Behind the front of a robot's face sits an eye display, which children must see but not touch. Design the pane in front of it.

Positions are from the middle of the face opening:
- Opening: 176 wide and 142 mm high, a rounded oval between an ellipse and a rectangle (superellipse, exponent 3.3).
- Pocket behind the opening: the same kind of oval, 187 x 153 mm. The pane goes in from behind and is bonded to the rim.
- Four screw blocks stand into the pocket from its sides, as far as 89.5 mm from the upright middle line. Two lie 28.5 to 37.5 mm above the middle and two 38.5 to 47.5 mm below it. They begin 3.5 mm behind the bonding face.
- Eye display: 160 x 80 mm, its middle 5 mm below. Its front stands 0.3 mm behind the pane.
- A depth camera, 90 x 25 mm with round ends, 55 mm above the middle, must look out with nothing in front of its lenses.
- A thin black mask is bonded to the pane's back, round the display.
- Museum air, fingers and cleaning cloths; 20 a year.

Clear acrylic, 2 mm thick, shows the display and keeps fingers off it. The pane is flat, so a laser cuts it complete, and 20 a year need no tool.

The outline is an oval of 181 x 152 mm with the opening's own exponent. It overlaps the rim by 5 mm above and below and by 2.5 mm at the sides, which is the bonding face. In the pocket it has 0.5 mm of room above and below and 3 mm at each side. The way in is tighter: level with the lower edges of the upper screw blocks the pane reaches 89.4 mm to each side, which leaves 0.1 mm, less than the parts may vary. So it goes in aslant: one side slips under its blocks first and moves up to 3 mm that way, the other side then passes, and the pane is centred before the bond sets.

The pane runs unbroken over the whole display. Only the camera gets an opening: a slot of 91 x 26 mm with round ends, 55 mm above the middle. That leaves 0.5 mm all round the camera's body, and its lenses look through air. Above the slot, a strip of 8 mm remains at the middle and closes the outline there.

CAD program (FreeCAD, mm):

```python
"""Face window. One unbroken visor before the eye display; only the camera stands in it."""

import math
import FreeCAD as App
import Part
from FreeCAD import Vector

WINDOW_Z = 1059
WINDOW_SIZE = (88, 71)
WINDOW_T = 2
CAMERA_Z = 1114
CAMERA_SIZE = (90, 25)


def rim(half_width, half_height, fullness, turn):
    """The point of an oval's outline at a turn (degrees from +y, the pane's top)."""
    u, v = -math.sin(math.radians(turn)), math.cos(math.radians(turn))
    reach = (abs(u) ** fullness + abs(v) ** fullness) ** (-1 / fullness)
    return Vector(half_width * u * reach, half_height * v * reach, 0)


def oval(half_width, half_height, fullness):
    curve = Part.BSplineCurve()
    curve.interpolate(
        Points=[rim(half_width, half_height, fullness, turn) for turn in range(0, 360, 15)],
        PeriodicFlag=True,
    )
    return Part.Face(Part.Wire([curve.toShape()]))


def slot(length, width, y):
    r = width / 2
    x = length / 2 - r
    return Part.Face(Part.Wire([
        Part.LineSegment(Vector(-x, y - r, 0), Vector(x, y - r, 0)).toShape(),
        Part.Arc(Vector(x, y - r, 0), Vector(x + r, y, 0), Vector(x, y + r, 0)).toShape(),
        Part.LineSegment(Vector(x, y + r, 0), Vector(-x, y + r, 0)).toShape(),
        Part.Arc(Vector(-x, y + r, 0), Vector(-x - r, y, 0), Vector(-x, y - r, 0)).toShape(),
    ]))


WINDOW_LAP, WINDOW_FULL = 5, 3.3

up = Vector(0, 0, WINDOW_T)
pane = oval(WINDOW_SIZE[0] + 2.5, WINDOW_SIZE[1] + WINDOW_LAP, WINDOW_FULL).extrude(up)
camera = slot(CAMERA_SIZE[0] + 1, CAMERA_SIZE[1] + 1, CAMERA_Z - WINDOW_Z).extrude(up)
window = pane.cut(camera)

result = window
Part.show(result)
```
